Please design the ring that closes the front of a robot's wrist, clamps the last reducer and holds the seal round the turning tool flange.

Datum: the ring's rear plane on the tool axis, z toward the tool. The wrist's nose is 82 mm across and ends at z = -0.5. On it sits the reducer's flange, 74 mm across, from z = -0.5 to 6.5, with eight M3 holes on 64 mm. The reducer's body continues at 54 mm to z = 15.5. The tool flange turns inside with a 45 mm track from z = 18.5 to 23.5; its seal is 45 × 52 × 4. A slip ring with a 74 mm flange sits at z = 23, on four M3 on 67 mm. M3 × 25 screws hold ring and reducer to the wrist.

Peak torque on the reducer's housing is 30 N m. Coolant splash, IP67. One per robot, 3,000 a year.

Every interface is round and shares one axis, so the ring is turned from 6061-T6 in two chuckings, then drilled.

- It is 23 mm long: 82 mm outside to match the nose, and 75 mm over the last 6 mm, under the slip ring.
- The flange recess is 6.5 mm deep for a 7 mm flange. The ring therefore stands 0.5 mm off the wrist, and the screws clamp the reducer instead of the ring's edge.
- Coolant can enter that gap and the screw holes, and bare metal faces are not tight. For IP67 both faces of the reducer's flange therefore get a thin, unbroken bead of liquid gasket between bore and screws at assembly, and a new one whenever the ring has been off.
- Clamping carries the torque: 30 N m / 0.032 m = 0.94 kN round the screw circle. Wet gasket can make the faces slippery, so friction is taken as only 0.1; that needs 1.2 kN from each of eight screws, well within an M3.
- The bore narrows to 48 mm between z = 16 and 19, as a shoulder behind the 52 mm seal seat.
- Counterbores 5 mm deep sink the screw heads below the slip ring's face.
- A reamed 3 mm hole takes a gauge pin for setting the axis' zero. It lies 33 mm from the axis, under the slip ring's flange, so the slip ring must come off first.

The model, in build123d:

```python
"""Wrist cap."""

import math
from collections import namedtuple
from build123d import *

OVER = 4  # a cut begins so far above its face
LEAD = 0.5  # lead-in chamfers
Thread = namedtuple("Thread", "pitch clear head key")
METRIC = {3: Thread(0.5, 3.4, 5.5, 2.5), 4: Thread(0.7, 4.5, 7, 3), 5: Thread(0.8, 5.5, 8.5, 4), 6: Thread(1, 6.6, 10, 5), 8: Thread(1.25, 9, 13, 6)}
Unit = namedtuple("Unit", "od flange pcd n m body depth seat bore shaft out out_pcd out_n out_m hub hub_pcd hub_m pin track", defaults=(0,))
UNIT_14 = Unit(74, 7, 64, 8, 3, 54, 19.5, 19, 0, 11, 45, 32, 8, 3, 0, 0, 0, 4)
ZERO_HOLE = 3  # a two-pin gauge enters the holes on both sides of a joint at its zero


def polar(r, angle, x=0, y=0):
    return (x + r * math.cos(math.radians(angle)), y + r * math.sin(math.radians(angle)))


def ring(pcd, n, start=None):
    return [polar(pcd / 2, (180 / n if start is None else start) + 360 * k / n) for k in range(n)]


NOSE_R = 41
FLANGE_SEAL = (45, 52, 4)
SLIP_SCREWS = ring(67, 4)


def arcs(wheels, grow=0):
    """Start, middle and end of each arc of a band drawn anticlockwise round wheels (x, y, r); a negative r is a hollow."""
    hubs = [(Vector(x, y), r + grow) for x, y, r in wheels]
    leaves = [math.atan2((b - a).Y, (b - a).X) - math.acos((ra - rb) / (b - a).length) for (a, ra), (b, rb) in zip(hubs, hubs[1:] + hubs[:1])]
    found = []
    for (hub, r), start, end in zip(hubs, leaves[-1:] + leaves, leaves):
        sweep_by = (end - start) % math.tau if r > 0 else -((start - end) % math.tau)
        found.append([hub + Vector(math.cos(a), math.sin(a)) * r for a in (start, start + sweep_by / 2, end)])
    return found


def outline(wheels, grow=0):
    if len(wheels) == 1:
        return Wire.make_circle(wheels[0][2] + grow, Plane((*wheels[0][:2], 0)))
    bends = arcs(wheels, grow)
    return Wire([edge for a, b in zip(bends, bends[1:] + bends[:1]) for edge in (Edge.make_three_point_arc(*a), Edge.make_line(a[2], b[0]))])


def prism(plane, wheels, low, high, grow=0):
    return Solid.extrude(plane.offset(low) * Face(outline(wheels, grow)), plane.z_dir * (high - low))


def spun(plane, points, at=(0, 0)):
    """Points (r, h) revolved about the plane's normal."""
    half = Face(Wire.make_polygon([(*polar(r, 37), h) for r, h in points]))
    return plane.location * Pos(*at) * Solid.revolve(half, 360, Axis.Z)


class Feature:
    """Metal that is cut away over or under a plane."""

    def __init__(self, kind, name, plane, spots=((0, 0),), spares=False, **sizes):
        self.kind, self.name, self.plane, self.spots, self.spares = kind, name, plane, spots, spares
        self.__dict__.update(sizes)

    def solids(self):
        if self.kind in ("face", "pocket"):
            whole = prism(self.plane, self.wheels, 0, self.height, self.grow)
            return [whole - prism(self.plane, self.wheels, -1, self.height + 1, -self.land) if self.spares else whole]
        if self.kind == "groove":
            way = Pos(0, 0, -self.depth) * Face(outline([(*polar(self.r, self.start), self.d / 2), (0, 0, self.r + self.d / 2 - 0.001),
                                                         (*polar(self.r, self.end), self.d / 2), (0, 0, self.d / 2 - self.r + 0.001)]))
            return [self.plane * Solid.extrude(way, (0, 0, self.depth + 1))]
        return [spun(self.plane, [(0, self.profile[0][1]), *self.profile, (0, self.profile[-1][1])], spot) for spot in self.spots]


def bored(name, plane, d, depth, free, spots=((0, 0),), lead=LEAD, fit=False, wall=None, over=OVER):
    """A round seat. Its shape comes from d, depth, lead and over; free and wall matter only for castings, not for this ring."""
    mouth = [(d / 2 + lead + 0.1, 0.1), (d / 2, -lead)] if lead else [(d / 2, over)]
    return Feature("bore", name, plane, spots, d=d, depth=depth, free=free, lead=lead, fit=fit, wall=wall or free, over=over,
                   profile=[*mouth, (d / 2, -depth)])


def drilled(name, plane, spots, d, depth):
    return Feature("drill", name, plane, spots, d=d, depth=depth, profile=[(d / 2, 0.1), (d / 2, -depth)])


def reamed(name, plane, spots, d, depth):
    return Feature("ream", name, plane, spots, d=d, depth=depth, profile=[(d / 2, 0.1), (d / 2, -depth), (d / 2 - 0.1, -depth), (d / 2 - 0.1, -depth - 0.6)])


def tapped(name, plane, spots, m, depth, fine=None):
    pitch = fine or METRIC[m].pitch
    core, drill = round(m - pitch, 1), depth + 2 * pitch
    return Feature("tap", name, plane, spots, m=m, fine=fine, d=core, depth=depth, drill=drill, profile=[(m / 2, 0.1), (m / 2, -depth), (core / 2, -depth), (core / 2, -drill)])


def machine(features):
    """Cuts the features from the part that is being built."""
    for kinds in (("face",), ("pocket", "back", "groove"), ("drill", "ream", "tap")):
        if solids := [solid for feature in features if feature.kind in kinds for solid in feature.solids()]:
            add(solids, mode=Mode.SUBTRACT, clean=False)
    for feature in features:
        if feature.kind == "bore":
            add(feature.solids(), mode=Mode.SUBTRACT, clean=False)


Turned = namedtuple("Turned", "outside inside cuts leads", defaults=((), ()))
BREAK, SEAL_LEAD = 0.4, 25  # chamfer of turned edges; angle of the cones (z, length) that lead a lip seal onto its track


def contour(steps, sense, leads=()):
    """The points (r, z) of an outside (1) or a bore (-1), with each edge that stands out chamfered."""
    points = []
    for k, (d, low, high) in enumerate(steps):
        for z, way, other in ((low, 1, k - 1), (high, -1, k + 1)):
            stands_out = d and (other in (-1, len(steps)) or sense * (d - steps[other][0]) > 2 * BREAK)
            along, across = next(((length, length * math.tan(math.radians(SEAL_LEAD))) for end, length in leads if end == z), (BREAK, BREAK))
            points += [(d / 2 - sense * across, z), (d / 2, z + way * along)][::way] if stands_out else [(d / 2, z)]
    return points


def turned(sizes, *grooves):
    bore = sizes.inside or [(0, sizes.outside[0][1], sizes.outside[-1][2])]
    with BuildPart() as piece:
        with BuildSketch(Plane.XZ):
            Polygon(*contour(sizes.outside, 1, sizes.leads), *contour(bore, -1)[::-1], align=None)
        revolve(axis=Axis.Z)
        machine(sizes.cuts)
        if grooves:
            add(grooves, mode=Mode.SUBTRACT)
    return piece.part


# Both faces of the reducer's flange take liquid gasket between bore and screws, which is not drawn
CAP_L = 23
WRIST_CAP = Turned([(2 * NOSE_R, 0, 17), (75, 17, CAP_L)],
                   [(UNIT_14.od + 0.4, 0, UNIT_14.flange - 0.5), (UNIT_14.body + 0.1, UNIT_14.flange - 0.5, 16), (48, 16, CAP_L - FLANGE_SEAL[2]),
                    (FLANGE_SEAL[1], CAP_L - FLANGE_SEAL[2], CAP_L)],
                   [drilled("screw holes", Plane.XY.offset(CAP_L), ring(UNIT_14.pcd, UNIT_14.n), METRIC[3].clear, 17),
                    bored("counterbores", Plane.XY.offset(CAP_L), 6.2, 5, 0, ring(UNIT_14.pcd, UNIT_14.n), lead=0),
                    tapped("slip ring threads", Plane.XY.offset(CAP_L), SLIP_SCREWS, 3, 8),
                    reamed("zero hole", Plane.XY.offset(CAP_L), [(33, 0)], ZERO_HOLE, 4)])

result = turned(WRIST_CAP)
```
